In a fan's air stream, this part carries the motor, shields it and lets cooling air past it. From the motor's front face as datum, the motor is 58 mm long and up to 91 mm across its corners, has a 26 mm bearing housing that stands 8 mm forward and four M4 threads on a 56 mm circle; a rear cover of 116.8 mm inside diameter begins 51.8 mm back and takes three M3 screws at 57.8 mm. Six supports hold the part from outside, 4 to 28 mm back, a 60 N push may come on a knob 132 mm back, an M4 earth screw is needed, no opening may pass a 12 mm finger, and 30,000 are made a year.

A closed round wall with a floor for the motor is a deep-drawn cup. It is DC01 steel, 1.2 mm thick, which also suits welded supports and clinched M3 standoffs. The blank is about 210 mm for a 116 mm cup, a ratio of 1.8, so one draw is enough.

The outside diameter of 116 mm slides into the cover with 0.4 mm all round. The wall reaches 13 mm into the cover, past its screws. Inside, at least 11 mm stays free round the motor's corners for air.

The floor has a 30 mm opening for the bearing housing and four 4.5 mm holes for the motor's screws. Twelve 10 mm vents on a 90 mm circle lie over the gap between motor and wall, so the air sweeps along the motor; each is too small for the finger. The earth screw's hole sits between two vents. All holes are pierced after drawing, so that they stay round.

The model, in CadQuery:

```python
"""Motor cup. Z runs forward, and the motor's front face lies at z = 1.8."""

import cadquery as cq

BETWEEN = (30, 150, 270)
M4_CLEAR = 4.5
CUP_T = 1.2
CUP_R = 58
CUP_Z = 3
CUP_VENT_D = 10
STANDOFF_D = 4.2
CUP_BORE_R = 15
CUP_ROUNDING = 4
CUP_RIM_Z = -63
COVER_SCREW_Z = -56
MOTOR_PCD = 56

inner_rounding = CUP_ROUNDING - CUP_T

cup = (
    cq.Workplane("XZ")
    .moveTo(CUP_BORE_R, CUP_Z)
    .lineTo(CUP_R - CUP_ROUNDING, CUP_Z)
    .tangentArcPoint((CUP_ROUNDING, -CUP_ROUNDING))
    .lineTo(CUP_R, CUP_RIM_Z)
    .lineTo(CUP_R - CUP_T, CUP_RIM_Z)
    .lineTo(CUP_R - CUP_T, CUP_Z - CUP_ROUNDING)
    .tangentArcPoint((-inner_rounding, inner_rounding))
    .lineTo(CUP_BORE_R, CUP_Z - CUP_T)
    .close()
    .revolve(360, (0, 0), (0, 1))
)

# Motor screws, earth screw and vents
cup = (
    cup.faces(">Z").workplane(origin=(0, 0, 0))
    .polarArray(MOTOR_PCD / 2, 45, 360, 4)
    .hole(M4_CLEAR)
    .faces(">Z").workplane(origin=(0, 0, 0))
    .polarArray(48, 195, 360, 1)
    .hole(M4_CLEAR)
    .faces(">Z").workplane(origin=(0, 0, 0))
    .polarArray(45, 0, 360, 12)
    .hole(CUP_VENT_D)
)

standoff_hole = (
    cq.Workplane("YZ", origin=(CUP_R, 0, COVER_SCREW_Z))
    .circle(STANDOFF_D / 2)  # M3 clinch standoff
    .extrude(3, both=True)
)
for angle in BETWEEN:
    cup = cup.cut(standoff_hole.rotate((0, 0, 0), (0, 0, 1), angle))

result = cup
```
